A small stepper motor raises and lowers a pipetting probe by a stainless rack, and this gear joins the two. Distances run from the motor's mounting face along its shaft. The shaft is 5 mm in diameter with a flat 0.5 mm deep, and ends at 18.5 mm. The rack is 6 mm wide, centred at 16 mm, with teeth of module 0.5 and 20°; its pitch line passes 6 mm from the shaft's axis. A rebate on the motor's side leaves the rack's teeth 4.6 mm wide, from 14.4 to 19 mm. The teeth run in a cavity 14.5 mm in diameter, closed by a cover at 19 mm. A support plate ends at 6 mm. The motor holds 0.15 N m, which is 25 N at the rack, and the probe moves at up to 200 mm/s. No grease is allowed above open samples. One per instrument, 150 a year.

A pitch radius of 6 mm at module 0.5 gives 24 teeth and 37.7 mm of travel a turn, so 200 mm/s needs only 5.3 turns a second. Free-cutting brass runs dry on stainless steel without seizing. The blank is turned and reamed in one chucking and then hobbed on an arbor through the bore, so bore and teeth share an axis.

The teeth are 5.5 mm wide and stand from 13.25 to 18.75 mm, so they meet the rack's teeth over 4.35 mm. At 25 N the tooth root sees about 25 / (4.35 x 0.5 x 0.34) = 34 MPa, which is low for brass. The teeth are thinned by 0.04 mm for play.

The hub is 10.5 mm in diameter, under the 10.75 mm root circle, so the hob runs out over it freely. Its 2.7 mm wall holds five turns of an M3 set screw, which bears on the shaft's flat. The whole gear is 12 mm long on a 5.02 mm bore.

CAD program (CadQuery, mm):

```python
"""Pinion. Involute teeth, 20 degrees; a tooth stands on +x, and the hub points to the motor.
z = 0 is the toothed end, 18.75 mm from the motor's mounting face; z runs toward the motor."""

import math
import cadquery as cq

NEMA = {14: dict(side=35, holes=26, pilot=22, shaft=5, tapped=3.5), 17: dict(side=42, holes=31, pilot=22, shaft=5, tapped=4.5),
        23: dict(side=56, holes=47.14, pilot=38.1, shaft=6.35)}
MODULE = 0.5
PINION_TEETH = 24


def polar(radius, angle):
    return radius * math.cos(math.radians(angle)), radius * math.sin(math.radians(angle))


BACKLASH, PINION_FACE, PINION_LENGTH, PINION_HUB = 0.04, 5.5, 12, 10.5

pitch = MODULE * PINION_TEETH / 2
base, root, tip = pitch * math.cos(math.radians(20)), pitch - 1.25 * MODULE, pitch + MODULE
involute = lambda r: math.tan(math.acos(base / r)) - math.acos(base / r)
half = lambda r: math.degrees((math.pi * MODULE / 2 - BACKLASH) / 2 / pitch + involute(pitch) - involute(max(r, base)))
radii = [base + (tip - base) * k / 4 for k in range(5)]
step = 360 / PINION_TEETH

outline = cq.Workplane("XY").moveTo(*polar(root, -half(base)))
for k in range(PINION_TEETH):
    angle = k * step
    rising = [polar(r, angle - half(r)) for r in radii]
    falling = [polar(r, angle + half(r)) for r in reversed(radii)]
    outline = (
        outline.lineTo(*rising[0])
        .spline(rising[1:], includeCurrent=True)
        .threePointArc(polar(tip, angle), falling[0])
        .spline(falling[1:], includeCurrent=True)
        .lineTo(*polar(root, angle + half(base)))
        .threePointArc(polar(root, angle + step / 2), polar(root, angle + step - half(base)))
    )

hub = cq.Workplane("XY", origin=(0, 0, PINION_FACE)).circle(PINION_HUB / 2).extrude(PINION_LENGTH - PINION_FACE)
bore = cq.Workplane("XY").circle((NEMA[14]["shaft"] + 0.02) / 2).extrude(PINION_LENGTH)
screw = cq.Workplane("YZ", origin=(0, 0, 9)).circle(3 / 2).extrude(PINION_HUB)

pinion = outline.close().extrude(PINION_FACE).union(hub).cut(bore).cut(screw)

result = pinion
```
